Carts rest on raised pads at the corners of a robot's lifting deck. This one serves two opposite corners; 600 a year. Datum: the deck's centre on its top face, seen from above with y toward the end and x to the right.

- Deck edges: x 302, y 564.
- Under the 2 mm deck, a 40 mm tube runs along x 265 and another across at y 535. They have M4 threads at (265, 200), (265, 360), (265, 535) and (200, 535).
- Cart frames bear anywhere from y 150 to 550 near the side, and inward to x 190 near the end.
- Load: up to 2.5 kN on one pad.
- A 2 mm rubber facing is glued on top. The finished height above the deck should not pass 6 mm, and no screw may touch the cart.
- Keep it light. Indoors.

The carts' contact zone makes an L: a 70 mm strip along the side, widening to 125 mm at the end, where the cross tube supports it. The strip covers the side tube, so most of the load goes straight down into it and the thin deck is hardly bent.

An M4 countersunk head needs about 2.5 mm, so 3 mm of plate is the least practical thickness. With the facing, the pad stands 5 mm high. Even on a tenth of its 36,000 mm² the 2.5 kN makes only 0.7 MPa, so strength doesn't decide the material. Aluminium 5052 does it at 0.29 kg; steel would weigh almost three times as much.

The plate is laser-cut, countersunk and powder coated. Its corners have 5 mm radii, so they don't catch. The four screws pass through the deck into the tubes and clamp all three together.

CAD program (CadQuery, mm):

```python
"""Right pad."""

import cadquery as cq

PAD_H, PAD_X, PAD_YS, PAD_NARROW, PAD_WIDE, PAD_KNEE = 5, 301, (130, 560), 70, 125, (425, 480)
FACING_T = 2
PAD_T = PAD_H - FACING_T
JACK_X = 200
RAIL_X = 265
END_TUBE_Y = 535
PAD_SCREWS = [(RAIL_X, 200), (RAIL_X, 360), (RAIL_X, END_TUBE_Y), (JACK_X, END_TUBE_Y)]
CLEAR = {3: 3.4, 4: 4.5, 5: 5.5, 6: 6.6, 8: 9, 10: 11}


def countersunk(body, spots, size):
    """For ISO 10642 heads."""
    top = body.faces(">Z").workplane(origin=(0, 0, 0))
    return top.pushPoints(spots).cskHole(CLEAR[size], 2 * 1.12 * size, 90)


PAD_OUTLINE = [(PAD_X, PAD_YS[0]), (PAD_X, PAD_YS[1]), (PAD_X - PAD_WIDE, PAD_YS[1]), (PAD_X - PAD_WIDE, PAD_KNEE[1]),
               (PAD_X - PAD_NARROW, PAD_KNEE[0]), (PAD_X - PAD_NARROW, PAD_YS[0])]


def make_right_pad():
    pad = cq.Workplane("XY").polyline(PAD_OUTLINE).close().extrude(PAD_T).edges("|Z").fillet(5)
    return countersunk(pad, PAD_SCREWS, 4)


result = make_right_pad()
```
